Datum: robot's centre on the floor; x left, y rear, z up; mm.
- Keeps dust from a robot's interior and carries its left wheel arm, which enters from below.
- Deck opening: x 83.8 to 145.4 for y -70.8 to -26.4; x 99.4 to 145.4 on to y 21; x 99.4 to 137.2 on to y 44.6. Screw bosses end at z 21.2: (98, -75), (150, 8), (95.5, 34).
- Roof at z 79.5. Leads cross above z 68 where x is below 100.
- Tyre: ⌀76, x 104.5 to 124.5, axle at y -1, z 38. It carries 21 N.
- Arm's pivot pin: ⌀4 x 60 along x, at y -56, z 25. Arm drops 27°. Its motor: ⌀24.4, x 88 to 125, at y -52, z 47. Stop faces, outboard from x 127.5: boss above the axle, under z 58.9 at y -7; stud, ⌀4 x 4, at y -34, z 63 when down.
- Spring pin: ⌀3 x 16, its outer 4 mm knurled, along x from x 128.5, at y 14, z 71; pulled forward with 10 N.
- Optical switch, 12 x 6, from above at (126.2, -38). Lead grommet, 11 mm hole, at (93.4, -38).
- 100,000 a year.

The arm enters from below, so the housing is a deep cup, open at its foot, that a mould can draw straight. PC-ABS takes knocks from the wheel; the walls are 2.3 mm, but 1.9 mm beside the step in the top.

The plan follows the deck's opening with 0.25 mm of play. The ceiling clears the tyre by 1 mm, and the top ends at z 79.3, just under the roof, which then keeps the switch in. Over the motor the top steps down to z 66.3 for the leads.

Side slides form the pin holes, 0.03 mm under the pins' size, so these press in. The spring's pin would tilt in one wall, so a 4 mm block hanging from the ceiling holds its inner end.

Two more ribs hang from the ceiling as stops: one takes the robot's weight, the other ends the 27° drop. They are moulded in, so the wheel's end positions need no adjusting. Small feet, 2 mm thick, take the three screws.

CAD program (CadQuery, mm):

```python
"""Left wheel housing."""

import math
import cadquery as cq

DRAFT = 1
DEEP_DRAFT = 0.6
WALL = 2
BLEND = 1.1
SCREW_HOLE = 3
PRESS = 0.06
SWITCH_SIZE = (12, 6, 10)
SWITCH_FLANGE = (14, 6, 1)
GROMMET_HOLE = 11  # passes the wheel's plug
PLATE = 2.5
AXLE = (-1, 38)
TYRE_X = (104.5, 124.5)
ARM_X = 127.5
ARM_PIVOT = (-56, 25)
ARM_STOP = (-54, 69)
ARM_DROP = 27
WHEEL_ANCHOR = (14, 71)
DROP_SWITCH_Y = -38
HOUSING_Z, HOUSING_WALL, HOUSING_STEP = (19.2, 79.3), 2.3, 66.3
HOUSING_PLAN = [(84.1, -70.5, 3.5), (145.1, -70.5, 7.5), (145.1, 20.8, 3.5), (136.9, 20.8, 1), (136.9, 44.3, 3.5), (99.7, 44.3, 3.5), (99.7, -26.7, 1), (84.1, -26.7, 3.5)]
HOUSING_SCREWS = [(98, -75), (150, 8), (95.5, 34)]


def polar(r, angle, about=(0, 0)):
    return about[0] + r * math.cos(math.radians(angle)), about[1] + r * math.sin(math.radians(angle))


def bearing_of(a, b):
    return math.degrees(math.atan2(b[1] - a[1], b[0] - a[0]))


def oblong(x0, x1, y0, y1, start, end, lean=0):
    """A block from start to end, its sides drafted by lean toward the end."""
    middle = ((x0 + x1) / 2, (y0 + y1) / 2, start)
    return cq.Workplane("XY", origin=middle).rect(x1 - x0, y1 - y0).extrude(end - start, taper=lean)


def tab(width, depth, spot, start, end, lean=0):
    """A block about its centre."""
    return cq.Workplane("XY", origin=(*spot, start)).rect(width, depth).extrude(end - start, taper=lean)


def holes(d, spots, start, end):
    return cq.Workplane("XY", origin=(0, 0, start)).pushPoints(spots).circle(d / 2).extrude(end - start)


def polygon(corners):
    return cq.Wire.makePolygon([cq.Vector(x, y, 0) for x, y, _ in corners], close=True)


def rounded(wire, corners):
    """The wire with the corner nearest to each point rounded by its third number."""
    for x, y, r in corners:
        corner = cq.selectors.NearestToPointSelector((x, y, 0)).filter(wire.Vertices())
        wire = wire.fillet2D(r, corner)
    return wire


def prism(wire, start, end, r):
    """The outline extruded upward with deep draft, the edges of its top rounded by r."""
    return (
        cq.Workplane(obj=wire)
        .toPending()
        .extrude(end - start, taper=DEEP_DRAFT)
        .faces(">Z")
        .edges()
        .fillet(r)
        .translate((0, 0, start))
    )


def housing_body():
    """The wheel housing is lower over the motor's tail."""
    body = prism(rounded(polygon(HOUSING_PLAN), HOUSING_PLAN), *HOUSING_Z, HOUSING_WALL)
    step = oblong(70, 100.8, -80, -20, HOUSING_Z[1], HOUSING_STEP, DRAFT).faces("<Z").edges().fillet(BLEND)
    return body.cut(step)


def housing_room(corners):
    """The inside of those corners of the wheel housing's plan."""
    inside = polygon(corners).offset2D(-HOUSING_WALL, "intersection")[0]
    return rounded(inside, [(x, y, r + HOUSING_WALL if r < HOUSING_WALL else max(r - HOUSING_WALL, WALL)) for x, y, r in corners])


WHEEL_LEAD, DROP_SWITCH, ANCHOR_PIN_X = (93.4, -38), (ARM_X - PLATE / 2, DROP_SWITCH_Y), 128.5


def pin_hole(d, spot, start, end):
    """A hole along x; the spot is in (y, z)."""
    return cq.Workplane("YZ", origin=(start, 0, 0)).moveTo(*spot).circle(d / 2).extrude(end - start)


def make_left_wheel_housing():
    (bottom, top), ceiling = HOUSING_Z, HOUSING_Z[1] - HOUSING_WALL
    dropped = polar(math.dist(ARM_PIVOT, ARM_STOP), bearing_of(ARM_PIVOT, ARM_STOP) - ARM_DROP, ARM_PIVOT)
    ear_y, ear_z = AXLE[0] - 6, AXLE[1] + 17.7
    middle = sum(TYRE_X) / 2

    # screw ears; the last one's tab starts just outside the middle of its disc
    shoulder = math.sqrt(4.5**2 - 0.5**2)
    last_ear = (
        cq.Workplane("XY", origin=(*HOUSING_SCREWS[2], bottom))
        .moveTo(7.5, -4.5)
        .lineTo(-0.5, -4.5)
        .lineTo(-0.5, -shoulder)
        .threePointArc((-4.5, 0), (-0.5, shoulder))
        .lineTo(-0.5, 4.5)
        .lineTo(7.5, 4.5)
        .close()
        .extrude(WALL)
    )
    housing = (
        housing_body()
        .union(cq.Workplane("XY", origin=(146, 8, bottom)).slot2D(17, 9).extrude(WALL))
        .union(cq.Workplane("XY", origin=(98, -71, bottom)).slot2D(17, 9, 90).extrude(WALL))
        .union(last_ear)
    )

    # the room inside, lower over the motor's tail
    (_, front, r), *outboard, back, _, _ = HOUSING_PLAN
    housing = (
        housing
        .cut(prism(housing_room(HOUSING_PLAN), bottom, HOUSING_STEP - HOUSING_WALL, BLEND))
        .cut(prism(housing_room([(back[0], front, r), *outboard, back]), bottom, ceiling, BLEND))
        .cut(holes(SCREW_HOLE, HOUSING_SCREWS, bottom, bottom + WALL))
    )

    housing = (
        housing
        .union(oblong(ARM_X + 0.7, ARM_X + 3.7, dropped[0] + 1.85, dropped[0] + 12, ceiling, dropped[1] - 0.7, DEEP_DRAFT))  # stop at full drop
        .union(oblong(ARM_X + 0.7, ARM_X + 4.7, ear_y - 0.2, ear_y + 2.8, ceiling, ear_z + 3.22, DEEP_DRAFT))  # stop under the robot's weight
        .union(tab(4, 11, (ANCHOR_PIN_X + 1, WHEEL_ANCHOR[0]), ceiling, WHEEL_ANCHOR[1] - 4, DEEP_DRAFT))  # with the wall, it carries the anchor pin
    )

    housing = (
        housing
        .cut(tab(SWITCH_SIZE[0] - PRESS, SWITCH_SIZE[1] - PRESS, DROP_SWITCH, ceiling, top))
        .cut(tab(SWITCH_FLANGE[0] + 0.1, SWITCH_FLANGE[1] + 0.1, DROP_SWITCH, top - SWITCH_FLANGE[2], top))
        .cut(oblong(98, ARM_X - 8.3, DROP_SWITCH_Y - 2, DROP_SWITCH_Y + 2, top - 1.3, top))  # for the switch's lead
        .cut(holes(GROMMET_HOLE, [WHEEL_LEAD], HOUSING_STEP - HOUSING_WALL, HOUSING_STEP))
        .cut(holes(GROMMET_HOLE + 3.1, [WHEEL_LEAD], HOUSING_STEP, HOUSING_STEP + WALL))  # seats of the grommet's flange and barb
        .cut(holes(GROMMET_HOLE + 1.5, [WHEEL_LEAD], HOUSING_STEP - HOUSING_WALL - WALL, HOUSING_STEP - HOUSING_WALL))
    )

    # the holes for the pivot pin and the spring's anchor pin
    return (
        housing
        .cut(pin_hole(4 - PRESS / 2, ARM_PIVOT, middle + 22, middle + 55))
        .cut(pin_hole(4 - PRESS / 2, ARM_PIVOT, middle - 22, middle - 55))
        .cut(pin_hole(3 - PRESS / 2, WHEEL_ANCHOR, ANCHOR_PIN_X, 170))
    )


result = make_left_wheel_housing()
```
